- Purpose: joins the upper and lower spar caps of a drone's wing panel and carries the shear between them.
- Datum: distances along the span from the wing's root; heights from the chord plane.
- The caps are straight carbon strips 15 mm wide. The clear gap between them falls evenly from about 37.3 mm at 334 (heights -13.4 to 23.9) to 16.2 mm at 1,852 (heights -5.3 to 10.9). They sweep back 14.4°.
- The inner end lies beside the closed end of a tube sleeve at 333; the outer end meets the tip rib at 1,852.
- Five ribs, 3 mm thick, cross at 600, 894, 1,230, 1,510 and 1,783, parallel to the flight direction. They are lowered in from above after the web stands on the lower cap, and are slotted from below up to height 2.5.
- Shear at 4 g: 370 N at the inner end, 290 N at the first rib.
- Closed in and dry for life. 60 a year.

A web between two straight caps is a long tapered strip. I cut it from 3 mm plywood by laser: about 1,566 mm long along the sweep, 37 mm high at the inner end and 16 at the outer, with a 0.1 mm glue line against each cap.

At the inner end the mean shear stress is 370 / (37 x 3) = 3.3 N/mm².

The ribs have to come down from above, so the web has five slots open at the top that end 2.4 mm above the chord plane. The ribs' own slots meet them there, and the two interlock. Each slot is 4.1 mm wide for a 3 mm rib, because the rib crosses at 14.4°.

The first slot is the weak place. About 14 mm of web remains below it, and 290 / (14 x 3) = 6.9 N/mm² if the glued rib gives no help. That is near what plywood takes in shear, so this joint must be filled well with glue.

CAD program (CadQuery, mm):

```python
"""Spar web. x runs along the sweep from the inner end, which lies 334 out from the wing's root; y is the height from the chord plane."""

import math
import cadquery as cq

BOND = 0.1  # glue line
THIN, THICK = 3, 6
POLES = [(0, 0, 0), (0, 0.29, 0), (0.1, 0.57, 0.6), (0.3, 0.63, 1.5), (0.6, 0.47, 1.25), (1, 0, 0)]
EDGE = 0.6  # half of the trailing edge
SKIN = 1.2
PANEL = 1858
WING = ([(0, 0, 422, 0.12), (PANEL, 540, 207, 0.12)], 0.015)  # rows, camber
SPAR_AT, CAP = 0.3, (15, 3)
RIBS = [(0, THICK), (150, THICK), (324, THICK), (600, THIN), (894, THIN), (1230, THIN), (1510, THIN), (1783, THIN), (PANEL - THICK, THICK)]
SLEEVE_LENGTH = 330
ELEVON_Z = 2.4


def between(rows, at):
    """The row at that station, on curves that pass through the given rows and never overshoot them."""
    rates = [[(v - u) / (b[0] - a[0]) for u, v in zip(a, b)] for a, b in zip(rows, rows[1:])]
    slopes = [rates[0], *([2 * p * q / (p + q) if p * q > 0 else 0 for p, q in zip(a, b)] for a, b in zip(rates, rates[1:])), rates[-1]]
    k = max([0] + [i for i in range(len(rows) - 1) if rows[i][0] <= at])
    h = rows[k + 1][0] - rows[k][0]
    t = (at - rows[k][0]) / h
    return [(1 + 2 * t) * (1 - t) ** 2 * a + t * (1 - t) ** 2 * h * p + t * t * (3 - 2 * t) * b + t * t * (t - 1) * h * q
            for a, b, p, q in zip(rows[k], rows[k + 1], slopes[k], slopes[k + 1])]


def about(middle, size):
    return middle - size / 2, middle + size / 2


def foil_poles(foil, span, side):
    rows, camber = foil
    _, lead, chord, thick = between(rows, span)
    return [(lead + u * chord, chord * (side * thick * a + camber * b) + side * EDGE * u) for u, a, b in POLES]


def foil_point(foil, span, side, t, wall=0):
    """y and z at t (0 to 1) along the upper (side = 1) or lower (-1) face, that far inside it."""
    points = foil_poles(foil, span, side)
    while len(points) > 2:
        points = [(a[0] + t * (b[0] - a[0]), a[1] + t * (b[1] - a[1])) for a, b in zip(points, points[1:])]
    (y, z), (dy, dz) = points[0], (points[1][0] - points[0][0], points[1][1] - points[0][1])
    inward = side * wall / math.hypot(dy, dz)
    return y + t * dy + inward * dz, z + t * dz - inward * dy


def crossing(function, high=1):
    """Where a rising function passes zero."""
    low = 0
    for _ in range(24):
        middle = (low + high) / 2
        low, high = (middle, high) if function(middle) < 0 else (low, middle)
    return low


def foil_t(foil, span, side, y, wall=0):
    return crossing(lambda t: foil_point(foil, span, side, t, wall)[0] - y)


def foil_z(foil, span, side, y, wall=SKIN + BOND):
    return foil_point(foil, span, side, foil_t(foil, span, side, y, wall), wall)[1]


def chord_at(foil, span, share):
    rows, _ = foil
    _, lead, chord, _ = between(rows, span)
    return lead + share * chord


def spar_point(span):
    return span, chord_at(WING, span, SPAR_AT)


def cap_z(span, side):
    """The height of a spar cap's middle: it lies against the skin at the root and at the tip."""
    root, tip = (side * (min(side * foil_z(WING, s, side, y) for y in about(spar_point(s)[1], CAP[0] + 0.6)) - CAP[1] / 2) for s in (0, PANEL))
    return root + (tip - root) * span / PANEL


SPAR_SLOPE = (spar_point(PANEL)[1] - spar_point(0)[1]) / PANEL
WEB_SPAN = (SLEEVE_LENGTH + THIN + 1, PANEL - THICK - 0.5)

inner, outer = WEB_SPAN
stretch = math.hypot(1, SPAR_SLOPE)
outline = [((s - inner) * stretch, cap_z(s, side) - side * (CAP[1] / 2 + BOND)) for s, side in ((inner, -1), (outer, -1), (outer, 1), (inner, 1))]
web = cq.Workplane("XY").polyline(outline).close().extrude(THIN / 2, both=True)

for span, thickness in RIBS:  # half laps for the ribs
    if inner < span < outer - THIN:
        width = thickness * stretch + THIN * SPAR_SLOPE + 2 * BOND
        lap = cq.Workplane("XY").box(width, 40 - ELEVON_Z, 2 * THIN, centered=(True, False, True))
        web = web.cut(lap.translate(((span + thickness / 2 - inner) * stretch, ELEVON_Z, 0)))

result = web
```
